A robot's cables rise inside an upright sheet-steel channel and leave through its upper end into a flexible conduit. This part closes that end and holds the conduit's fitting.

- The channel is 54 mm wide inside, with 1.5 mm inside bend radii, and open at the rear. Datum: the inner face of its front wall, its centre line and its top edge.
- A flat lid closes the rear; its seat is 53 mm from the front wall.
- The lid's two upper M4 screws are 22.5 mm each side of the centre line and 7 mm below the top edge. They need threads here.
- The conduit fitting has a 37 mm thread and stands upright, 26.5 mm from the front wall. A lock nut holds it from below.
- The conduit tugs sideways whenever the arm moves.
- The part is joined permanently to the channel, with a flush, painted outside. 1,000 a year.

One bent piece does both jobs: a flat top for the fitting and a tab turned down at the rear for the lid.

It is laser cut from 1.9 mm DC01 sheet, which welds to the steel channel and takes the same paint. The top is 54 mm wide and fills the channel. Its two front corners are cut at 45° to clear the channel's bend radii.

The fitting's hole is 37.5 mm. That leaves nearly 8 mm of steel in front and 8 mm at each side to take the conduit's tug.

The tab is 14 mm deep, measured from the top, so the lid's screws sit halfway down it. Their 4.5 mm holes take square weld nuts on the inside, since 1.9 mm of sheet is too thin for a sound M4 thread. The holes' edges lie only 1 mm from the start of the bend, where two thicknesses, 3.8 mm, are usual, and bending would pull them out of round. So these two are not laser cut with the rest: they are drilled to 4.5 mm after bending, before the nuts are welded on. That costs a drill jig and one more step. The tab's outer face lies in the plane of the lid's seat.

The part in OpenSCAD (millimetres):

```openscad
/*
Tower top: the piece that closes the channel's upper end.

X runs across from the channel's centre line, Y up and Z to the rear.
The channel's top edge is at Y = 366, and the inner face of its front wall at Z = -22.48.
*/

$fn = 96;
EPS = 0.01;

CLEAR_4 = 4.5;
SHEET = 1.52;
THICK = 1.9;
TOWER_HALF = 28.5;
TOWER_FRONT = -24;
TOWER_BACK = 30.5;
TOWER_TOP = 366;
TOWER_TAB = 14;
LID_SCREWS = [for (x = [-22.5, 22.5]) [x, 359]];
CONDUIT_AT = 4;
GLAND_THREAD = 37;

TOWER_INSIDE = TOWER_HALF - SHEET;
TOP_FRONT = TOWER_FRONT + 2 * SHEET;

module cut_holes(points, diameter, z0, z1) {
    for (p = points)
        translate([p[0], p[1], z0 - EPS])
            cylinder(d = diameter, h = z1 - z0 + 2 * EPS);
}

function arc(centre, r, from, to, steps = $fn / 4) =
    [for (i = [0:steps])
        let (a = from + (to - from) * i / steps)
        centre + r * [cos(a), sin(a)]];

// The section of the bent strip, Y across and Z up; the inside radius is one thickness.
module bent() {
    centre = [TOWER_TOP - 2 * THICK, TOWER_BACK - 2 * THICK];
    polygon(concat(
        [[TOWER_TOP, TOP_FRONT]],
        arc(centre, 2 * THICK, 0, 90),
        [[TOWER_TOP - TOWER_TAB, TOWER_BACK],
         [TOWER_TOP - TOWER_TAB, TOWER_BACK - THICK]],
        arc(centre, THICK, 90, 0),
        [[TOWER_TOP - THICK, TOP_FRONT]]
    ));
}

// The front edge, with its corners cut at 45 degrees.
module front_edge() {
    polygon([
        [-TOWER_INSIDE + SHEET, TOP_FRONT - SHEET],
        [TOWER_INSIDE - SHEET, TOP_FRONT - SHEET],
        [TOWER_INSIDE, TOP_FRONT],
        [TOWER_INSIDE, TOP_FRONT + EPS],
        [-TOWER_INSIDE, TOP_FRONT + EPS],
        [-TOWER_INSIDE, TOP_FRONT]
    ]);
}

difference() {
    union() {
        rotate([90, 0, 90])
            linear_extrude(2 * TOWER_INSIDE, center = true)
                bent();
        translate([0, TOWER_TOP, 0])
            rotate([90, 0, 0])
                linear_extrude(THICK)
                    front_edge();
    }
    translate([0, TOWER_TOP, 0])
        rotate([90, 0, 0])
            cut_holes([[0, CONDUIT_AT]], GLAND_THREAD + 0.5, 0, THICK);
    // too near the bend to be laser cut in the blank: drilled after bending
    cut_holes(LID_SCREWS, CLEAR_4, TOWER_BACK - THICK, TOWER_BACK);
}
```
